- Drives a robot's wrist gearing from a motor shaft.
- Datum: end face of the shaft's nose, z = 0; distances forward go toward the free end.
- Gear wheel: lies 2 to 15 mm forward. It needs 12 straight teeth, module 1.5, 20°, shift +0.3; backlash from this part 0.15 mm at most.
- Shaft nose: tempered steel, 22 mm outside under a 27 mm ring for the first 5.5 mm and 24.5 mm behind it, with a socket 14 JS6, 18 deep, and an M4 thread in its floor. A hardened 3 mm cross pin stands in the socket, 3 mm behind the face, its tip 4.9 mm off the axis. The ring is pressed on after this part and over its teeth, which must pass the ring's 22 mm bore.
- Room forward: 22 mm.
- 15 N m peak, both ways, which is 1,774 N on a tooth; 4,500 rpm in oil.
- 4,000 a year, changed never in service.

Contact on the flanks reaches 190 × 2.5 × √(1,667 / (13 × 18)) = 1,270 MPa, so they must be hard over a tough core: 16MnCr5, hobbed and case-hardened, with the shank ground afterwards. The flanks stay as hobbed. The teeth are thinned by 0.12 mm to leave room for distortion, which has to be checked on hardened pieces.

The face is 17 mm wide, so the wheel meets full teeth despite the end chamfers. The tips are cut back to 21.6 mm, which keeps a land of 0.7 mm; a sharper tip would harden right through.

The shank is 14.03 mm, a press fit worth about 60 N m. Its last 4 mm are only 13.9, so it slides in by hand until the keyway, 3.1 mm wide and open at the end, has found the cross pin. Only then does pressing begin.

An M4 screw runs through the middle. Its head sinks into a 7.5 mm counterbore, which leaves 3.8 mm to the tooth roots.

The part in CadQuery (millimetres):

```python
"""Pinion. z = 0 is the shoulder that meets the shaft's nose; forward, where the teeth lie, is -z."""

import math
import cadquery as cq

M4_CLEAR = 4.5
PRESS = 0.03
MODULE, TEETH, SHIFT, PRESSURE_ANGLE, BACKLASH = 1.5, 12, 0.3, 20, 0.12  # the backlash has room for what the quench distorts
TIP_D = MODULE * (TEETH + 2 + 2 * SHIFT - 0.2)  # shortened tips, wide enough to keep a tough core under the case
TIP_X = -43
NOSE_X = -26
PINION_W = NOSE_X - TIP_X
COLLAR_BORE = 22
SHANK_D = 14
SHANK_L = 17
SHANK_LEAD_D, SHANK_LEAD_L = SHANK_D - 0.1, 4  # slides in until the keyway has found the drive pin
PINION_HOLE = 7.5
PINION_HOLE_L = 7
PIN_D, PIN_L, PIN_X = 3, 6, NOSE_X + 3  # the drive pin under the collar
PIN_SLOT_R, PIN_SLOT_W, PIN_SLOT_FROM = COLLAR_BORE / 2 - PIN_L - 0.2, PIN_D + 0.1, PIN_X - NOSE_X - 0.5  # its keyway, open to the shank's end


def polar(r, angle):
    return r * math.cos(math.radians(angle)), r * math.sin(math.radians(angle))


def tooth_gap():
    """The gap between two teeth, about the x axis: involute flanks and a rounded root."""
    pitch_r, alpha = MODULE * TEETH / 2, math.radians(PRESSURE_ANGLE)
    base_r, root_r, over = pitch_r * math.cos(alpha), pitch_r - (1.25 - SHIFT) * MODULE, TIP_D / 2 + 0.3
    thickness = MODULE * (math.pi / 2 + 2 * SHIFT * math.tan(alpha)) - BACKLASH
    at_base = math.pi / TEETH - thickness / (2 * pitch_r) - (math.tan(alpha) - alpha)
    rolls = [math.sqrt((over / base_r) ** 2 - 1) * k / 6 for k in range(7)]
    flank = [polar(base_r * math.hypot(1, t), math.degrees(at_base + t - math.atan(t))) for t in rolls]
    other = [(x, -y) for x, y in flank]
    return (
        cq.Workplane("XY")
        .spline(flank)
        .lineTo(over + 1, 0)
        .lineTo(*other[-1])
        .spline(other[::-1])
        .threePointArc((root_r, 0), flank[0])
        .close()
    )


PINION_OUTLINE = [(TIP_D / 2 - 2.5, -PINION_W), (TIP_D / 2, 1.2 - PINION_W), (TIP_D / 2, -1), (TIP_D / 2 - 1, 0),
                  ((SHANK_D + PRESS) / 2, 0), ((SHANK_D + PRESS) / 2, SHANK_L - SHANK_LEAD_L), (SHANK_LEAD_D / 2, SHANK_L - SHANK_LEAD_L + 0.5),
                  (SHANK_LEAD_D / 2, SHANK_L - 0.5), (SHANK_LEAD_D / 2 - 0.5, SHANK_L)]

pinion = (
    cq.Workplane("XZ")
    .polyline([(0, -PINION_W), *PINION_OUTLINE, (0, SHANK_L)])
    .close()
    .revolve(360, (0, 0), (0, 1))
)

gap = tooth_gap().extrude(-PINION_W)
for k in range(TEETH):
    pinion = pinion.cut(gap.rotate((0, 0, 0), (0, 0, 1), (k + 0.5) * 360 / TEETH))

pinion = pinion.faces("<Z").workplane().cboreHole(M4_CLEAR, PINION_HOLE, PINION_HOLE_L)

# Keyway for the drive pin
keyway = (
    cq.Workplane("YZ", origin=(PIN_SLOT_R, 0, 0))
    .center(0, (PIN_SLOT_FROM + SHANK_L) / 2)
    .slot2D(SHANK_L - PIN_SLOT_FROM + PIN_SLOT_W, PIN_SLOT_W, 90)
    .extrude(PIN_L)
)

result = pinion.cut(keyway)
```
